Each end of a servo motor's stator needs a piece that keeps the coils off the iron and in their place. Two per motor, 8,000 a year, and both ends should take the same piece.

The stack has a 44 mm bore and twelve teeth, 6.5 mm wide, one at 0°. The slots end at 68 mm diameter and open into the bore by 2.5 mm, between tooth shoes that reach out to radius 23.5 mm. Paper liners run on through the insulator. Each coil sits between radii 24 and 32.6 mm and builds up to 4.9 mm high. The piece must pass a 74 mm shoulder.

At the rear end a circuit board, 1.6 mm thick, lies 12 mm above the iron. It has 2 mm locating holes at radius 35.2 mm, at 45°, 165° and 285°. A soldered pin sticks out 1.2 mm under it at radius 35 mm, at -15°.

The winding sees 565 V and about 130 °C.

Voltage sets the base: 3 mm thick, which is the creepage path from the end turns to the iron. Its slots follow the stack's, so the liners pass straight through.

Winding pushes the coils both ways. A rim outside the slots, 72.6 mm across, holds them outward. On each tooth a horn 1.2 mm thick and 4 mm high, inside radius 24, keeps the turns out of the bore. The rim is 12 mm high, so it carries the board clear of the coils, which end 7.9 mm above the iron.

Three 1.8 mm pegs on the rim locate the board. A 2.5 mm deep notch leaves room under the soldered pin. At the front end pegs and notch go unused, and one mould serves both ends.

Flame-retardant PBT with 30 % glass keeps its shape at 130 °C. The piece parts at its flat back, and rim, horns and pegs taper away from it.

The part in FreeCAD (millimetres):

```python
"""Coil insulator. Covers one end of the stack: a rim and a horn on each tooth keep the coils, three pegs take the circuit board."""

import math
import FreeCAD as App
import Part
from FreeCAD import Vector

STATOR_BORE = 44
SLOTS = 12
SLOT_BOTTOM_D = 68
TOOTH_W = 6.5
SHOE_R = 23.5
SLOT_OPENING = 2.5
INSULATOR_T, INSULATOR_D, INSULATOR_H = 3, 72.6, 12  # its thickness is the creepage from the end turns to the stack
COIL_R = (24, 32.6)
BOARD_T = 1.6
PEG_R, PEG_D, PEG_START = 35.2, 1.8, 45
HEADER_R = 30
HEADER_ANGLE = -15
HEADER_PITCH = 5


def polar(r, angle):
    return r * math.cos(math.radians(angle)), r * math.sin(math.radians(angle))


def half_section(points):
    """The (radius, z) outline of a round piece, to revolve about Z."""
    corners = [Vector(x, 0, z) for x, z in points]
    return Part.Face(Part.makePolygon(corners + corners[:1]))


def panel(x0, x1, y0, y1, r, z):
    arcs = []
    for x, y, start in ((x1 - r, y1 - r, 0), (x0 + r, y1 - r, 90), (x0 + r, y0 + r, 180), (x1 - r, y0 + r, 270)):
        arcs.append([Vector(x, y, z) + Vector(*polar(r, start + a), 0) for a in (0, 45, 90)])
    edges = []
    for arc, following in zip(arcs, arcs[1:] + arcs[:1]):
        edges.append(Part.Arc(*arc).toShape())
        edges.append(Part.LineSegment(arc[-1], following[0]).toShape())
    return Part.Wire(edges)


def slot_outline(inset=0.0):
    """The slot that lies on +X, from one side of its opening round to the other; inset draws it that much smaller."""
    half_pitch = math.pi / SLOTS

    def beside_tooth(r):
        return half_pitch - math.asin((TOOTH_W / 2 + inset) / r)

    shoe, bottom = SHOE_R + inset, SLOT_BOTTOM_D / 2 - inset
    side = [(shoe - 0.5, SLOT_OPENING / 2), *[(r * math.cos(beside_tooth(r)), r * math.sin(beside_tooth(r))) for r in (shoe, bottom)]]
    return [*side, (bottom, 0), *[(x, -y) for x, y in side[::-1]]]


def stator_slot():
    """The slot with its opening into the bore."""
    return [(STATOR_BORE / 2 - 1, SLOT_OPENING / 2), *slot_outline(), (STATOR_BORE / 2 - 1, -SLOT_OPENING / 2)][::-1]


def around(shape, start_angle=0.0):
    """One copy of the shape for each slot pitch."""
    return [shape.rotated(Vector(0, 0, 0), Vector(0, 0, 1), start_angle + k * 360 / SLOTS) for k in range(SLOTS)]


PEGS = [polar(PEG_R, PEG_START + 120 * k) for k in range(3)]
HEADER_PINS = [polar(HEADER_R + k * HEADER_PITCH, HEADER_ANGLE) for k in (-1, 0, 1)]

r, rim_in = INSULATOR_D / 2, SLOT_BOTTOM_D / 2 + 0.1
bore_r = STATOR_BORE / 2 + 0.3
body = half_section([
    (bore_r, 0), (r, 0), (r - 0.12, INSULATOR_H), (rim_in + 0.1, INSULATOR_H), (rim_in, INSULATOR_T), (bore_r, INSULATOR_T),
]).revolve(Vector(0, 0, 0), Vector(0, 0, 1), 360)

corners = [Vector(x, y, -1) for x, y in stator_slot()]
slot = Part.Face(Part.makePolygon(corners + corners[:1])).extrude(Vector(0, 0, INSULATOR_T + 2))
pin_room = Part.makeCone(2.5, 2.5 - 2.5 * math.tan(math.radians(5)), 2.5,
                         Vector(*HEADER_PINS[-1], INSULATOR_H), Vector(0, 0, -1))  # room under the board's soldered pin
body = body.cut(around(slot, 180 / SLOTS) + [pin_room])

horn_h = 4
x0, x1 = STATOR_BORE / 2 + 0.4, COIL_R[0] - 0.4
taper = horn_h * math.tan(math.radians(2))
horn = Part.makeLoft([
    panel(x0, x1, -2.8, 2.8, 0.4, INSULATOR_T),
    panel(x0 + taper, x1 - taper, -2.8 + taper, 2.8 - taper, 0.4 - taper, INSULATOR_T + horn_h),
], True, True)
pegs = [Part.makeCone(PEG_D / 2, PEG_D / 2 - 0.1, BOARD_T + 0.6, Vector(x, y, INSULATOR_H)) for x, y in PEGS]

result = body.multiFuse(around(horn) + pegs).removeSplitter()
Part.show(result)
```
